This part closes the front of a servo motor and bolts it to the machine through an IEC FF215 face: pilot 180 j6 by 4 mm, and four 14 mm holes on a 215 mm circle, on the diagonals. Going rearward from that face, it holds a 36 x 62 x 7 shaft seal between 1 and 8 mm, a wave spring 3 mm high and 79 mm across, and a 40 x 80 x 18 ball bearing from 15 to 33 mm that must slide up to 1 mm before a retainer at 34 mm, which has four M5 screws at radius 46.5 mm. The motor housing starts at 18 mm with a 160 mm bore and four M8 threads at radius 88 mm, also on the diagonals; the bearing brings 1,800 N radially, the motor 110 N m, coolant splashes the face, and 2,000 are needed a year.

One piece has to line up pilot, seal, bearing and housing, so I cast it in A356 in a permanent die and turn those seats. The bearing seat is 80 mm across and runs from 12 to 34 mm behind the face, which leaves room for the spring and 1 mm of float. A 4 mm wall separates the spring from the seal.

Behind an 11 mm web, cast pockets with 3° draft separate the bearing hub from the spigot, and eight 8 mm ribs join them. That avoids a thick lump that would shrink badly in the die.

The 159.96 mm spigot has a groove for a 2 mm O-ring. The M8 heads sink 9 mm, so they stay 1 mm below the mounting face; their sinks interrupt the pilot's rim in four places. The plate is 192 mm square with 21 mm corner cuts, which leaves 6.4 mm outside each mounting hole.

The part in CadQuery (millimetres):

```python
"""Drive flange. The mounting face is z = 0 and z points to the machine, so places behind the face are negative."""

import math
import cadquery as cq

PITCH = {3: 0.5, 4: 0.7, 5: 0.8, 6: 1.0, 8: 1.25, 12: 1.75, 20: 1.5, 30: 1.5}
CLEAR = {3: 3.4, 4: 4.5, 5: 5.5, 6: 6.6, 8: 9}
DRILL_POINT, DRILL_PAST = 140, 3  # tap drills go three pitches past the thread
LEAD_IN = 0.5
CORD_GROOVE = 2.65
DIAGONALS = (45, 135, 225, 315)
FLANGE, FLANGE_T, FLANGE_CORNER = 192, 18, 21
PILOT_D, PILOT_H, PILOT_BORE = 180, 4, 166
MOUNT_CIRCLE, MOUNT_HOLE = 215, 14
TIE_R = 88
TIE_SINK_D = 15
TIE_SINK = 9
FRONT_HUB_D, FLANGE_WEB, FLANGE_RIB, FLANGE_RIBS = 106, 11, 8, 8
BORE = 160
SPIGOT_D, SPIGOT_H, SPIGOT_BORE, SPIGOT_ROOT, GROOVE_AT = BORE - 0.04, 8, 148, 157, 2
FRONT_BEARING, FRONT_BEARING_X = (40, 80, 18), -15  # 6208
FRONT_SHOULDER_X = FRONT_BEARING_X - FRONT_BEARING[2]
SEAL = (36, 62, 7)
SEAL_X = -8
RETAINER_R = 46.5
FLOAT = 1  # room between the front bearing and its retainer, for the housing's growth and the tolerances
SPRING_H = 3
CAST_DRAFT = 3
DEPTH = {3: 7, 4: 9, 5: 13, 6: 11}  # of tapped holes
FRONT_HUB_Z, FLANGE_FLOOR = FRONT_SHOULDER_X - FLOAT, FRONT_BEARING_X + SPRING_H
FLANGE_PILOT = [(PILOT_BORE, PILOT_H), (PILOT_D, PILOT_H, 1), (PILOT_D, 0)]
FLANGE_SEAL_SEAT = [(PILOT_BORE, 0), (SEAL[1], 0, 1), (SEAL[1], SEAL_X), (SEAL[1] - 6, SEAL_X)]
FLANGE_BEARING_SEAT = [(FRONT_HUB_D, FRONT_HUB_Z), (FRONT_BEARING[1], FRONT_HUB_Z, 1), (FRONT_BEARING[1], FLANGE_FLOOR), (SEAL[1] - 6, FLANGE_FLOOR), (SEAL[1] - 6, SEAL_X)]
FLANGE_SPIGOT = [(SPIGOT_BORE, -FLANGE_T - SPIGOT_H), (SPIGOT_D, -FLANGE_T - SPIGOT_H, 1), (SPIGOT_D, -FLANGE_T)]


def polar(r, angle):
    return r * math.cos(math.radians(angle)), r * math.sin(math.radians(angle))


def circle_of(r, angles=DIAGONALS):
    return [polar(r, a) for a in angles]


def lean(height, draft):
    return height * math.tan(math.radians(draft))


def outline(rows):
    """A turned outline as (radius, z) points, with its chamfers."""
    points, out = [cq.Vector(row[0] / 2, row[1]) for row in rows], []
    for k, (row, p) in enumerate(zip(rows, points)):
        ends = [p + (points[j % len(rows)] - p).normalized() * row[2] for j in (k - 1, k + 1)] if len(row) > 2 else [p]
        out += [(e.x, e.y) for e in ends]
    return out


def groove_rows(root, z, width):
    return [(root, z), (root + 4, z), (root + 4, z + width), (root, z + width)]


def turned(rows):
    """An outline revolved about z."""
    return cq.Workplane("XZ").polyline(outline(rows)).close().revolve(360, (0, 0, 0), (0, 1, 0))


def tapped_hole(d, depth):
    """A blind thread at its major diameter, and the tap drill's hole beyond it."""
    core, floor = round(d - PITCH[d], 1), -depth - DRILL_PAST * PITCH[d]
    return turned([(0, 0), (d, 0), (d, -depth), (core, -depth), (core, floor), (0, floor - lean(core / 2, 90 - DRILL_POINT / 2))])


def flange_pockets():
    """The cast pockets between the bearing hub, the spigot and the ribs"""
    depth = 30
    spread = lean(depth, CAST_DRAFT)
    inner, outer = FRONT_HUB_D / 2 + 2, SPIGOT_BORE / 2 - 2
    corners = [(inner - spread, -FLANGE_WEB - depth), (outer + spread, -FLANGE_WEB - depth), (outer, -FLANGE_WEB), (inner, -FLANGE_WEB)]
    ring = cq.Sketch().polygon([*corners, corners[0]]).vertices(">Y").fillet(3)
    ribs = (
        cq.Workplane(cq.Plane((0, 0, 1 - FLANGE_WEB), (1, 0, 0), (0, 0, -1)))
        .polarArray((inner + outer) / 2, 0, 360, FLANGE_RIBS)
        .rect(outer - inner + 8, FLANGE_RIB)
        .extrude(FLANGE_T - FLANGE_WEB + 4, taper=CAST_DRAFT)
    )
    return cq.Workplane("XZ").placeSketch(ring).revolve(360, (0, 0, 0), (0, 1, 0)).cut(ribs)


middle = (FRONT_HUB_D + SPIGOT_BORE) / 2
flange = (
    cq.Workplane("XY")
    .rect(FLANGE, FLANGE)
    .extrude(-FLANGE_T)
    .edges("|Z")
    .chamfer(FLANGE_CORNER)
    .faces(">Z")
    .edges()
    .chamfer(LEAD_IN)
    .union(turned([(PILOT_BORE, 0), *FLANGE_PILOT]))
    .union(turned([(0, FRONT_HUB_Z), (middle, FRONT_HUB_Z), (middle, -FLANGE_T - SPIGOT_H), *FLANGE_SPIGOT[1:], (0, -FLANGE_T)]))
    .cut(flange_pockets())
    .cut(turned(groove_rows(SPIGOT_ROOT, -FLANGE_T - GROOVE_AT - CORD_GROOVE, CORD_GROOVE)))
    .cut(turned([(0, 1), (SEAL[1] + 10, 1), (SEAL[1] + 10, 0), *FLANGE_SEAL_SEAT[1:-1], *FLANGE_BEARING_SEAT[::-1], (FRONT_HUB_D, FRONT_HUB_Z - 1), (0, FRONT_HUB_Z - 1)]))
)
flange = (
    flange.copyWorkplane(cq.Workplane("XY"))
    .pushPoints(circle_of(MOUNT_CIRCLE / 2))
    .hole(MOUNT_HOLE)
    .copyWorkplane(cq.Workplane("XY", origin=(0, 0, PILOT_H)))
    .pushPoints(circle_of(TIE_R))
    .cboreHole(CLEAR[8], TIE_SINK_D, PILOT_H + TIE_SINK)
)
retainer_hole = tapped_hole(5, DEPTH[5]).val()
retainer_holes = (
    cq.Workplane(cq.Plane((0, 0, FRONT_HUB_Z), (1, 0, 0), (0, 0, -1)))
    .pushPoints(circle_of(RETAINER_R))
    .eachpoint(lambda loc: retainer_hole.moved(loc), True)
)

result = flange.cut(retainer_holes)
```
